- Job: holds a solid resin thumb beside the frame of a table-top hand.
- Datum: the point on the rail's outer face directly below the camshaft, 13 mm above the table.
- Rail: 3 mm steel, flat from 6 mm below the datum to 8 mm above. It has 3.2 mm holes at the datum and 9 mm toward the wrist, both reachable from the inner side with a straight driver put through the opposite rail, and a 3 mm pin standing 1 mm proud, 5 mm toward the fingertips.
- Thumb: its flat root face stands 4.5 mm off the rail. An anchor may enter it 16.5 mm toward the wrist at datum height, up to 6 mm wide, 14 high and 12 deep. It will be bonded there.
- Worst load: the piece is picked up by the thumb's tip, 8 N vertical, 60 mm forward of the anchor and 41 mm out from the rail.
- No fastener may show from outside. 25 a year, dry rooms.

One folded strip does both jobs: a leg flat on the rail and a tang standing out into the thumb. It is cut by laser from 3 mm S235, 12 mm wide to stay on the rail's flat, and folded once with a 3 mm inside radius. The M3 hole next to the fold is drilled and tapped after folding: its edge lies less than 2 mm from the bend, and it would be pulled oval if it were cut in the flat. The long leg measures 27 mm and covers both holes and the pin. The tang ends 13.5 mm from the rail, so 9 mm of it sits in the resin.

Picking the piece up by the thumb mostly twists the tang: 8 × 60 = 480 N mm on a 12 × 3 mm section, about 16 MPa.

The two M3 threads are in the bracket itself. The screws come through the rail from inside, and nothing stands out into the 1.5 mm gap behind the thumb. The pin's hole is 3.1 mm, closer than the play of the screws, so the pin places the bracket. The tang is left bare for the glue.

The part in build123d (millimetres):

```python
"""Thumb bracket. Screwed to the rail, with a tang that stands out into the thumb.

The origin lies on the rail's outer face at the datum's height, 18 mm from the datum toward the wrist.
X runs toward the fingertips, Y out from the rail and Z up.
THUMB_TANG_X, THUMB_SCREW_X and THUMB_DOWEL_X are measured from the datum toward the wrist.
"""

from build123d import *

PLATE = 3
BASE_BEND_R = 3  # inside radius of the frame's own folds
THUMB_THREAD = 3
DOWEL_HOLE_D = 3.1
THUMB_TANG_X = 18
THUMB_TANG_L = 13.5
THUMB_BRACKET_L = 27
THUMB_BRACKET_W = 12
THUMB_BEND_R = BASE_BEND_R
THUMB_SCREW_X, THUMB_DOWEL_X = (0, 9), -5


def angle_section(a, b, t, r):
    """A folded strip's section, t thick and r inside, with its outer corner at the origin and legs a along X and b along Y."""
    with BuildSketch() as section:
        Polygon((0, 0), (a, 0), (a, t), (t, t), (t, b), (0, b), align=None)
        fillet(section.vertices().sort_by_distance((t, t))[0], r)
        fillet(section.vertices().sort_by_distance((0, 0))[0], r + t)
    return section.sketch


with BuildPart() as part:
    extrude(angle_section(THUMB_BRACKET_L, THUMB_TANG_L, PLATE, THUMB_BEND_R), amount=THUMB_BRACKET_W / 2, both=True)
    with BuildSketch(Plane.XZ):
        with Locations(*[(THUMB_TANG_X - x, 0) for x in THUMB_SCREW_X]):
            Circle(THUMB_THREAD / 2)
        with Locations((THUMB_TANG_X - THUMB_DOWEL_X, 0)):
            Circle(DOWEL_HOLE_D / 2)
    extrude(amount=-PLATE, mode=Mode.SUBTRACT)

result = part.part
```
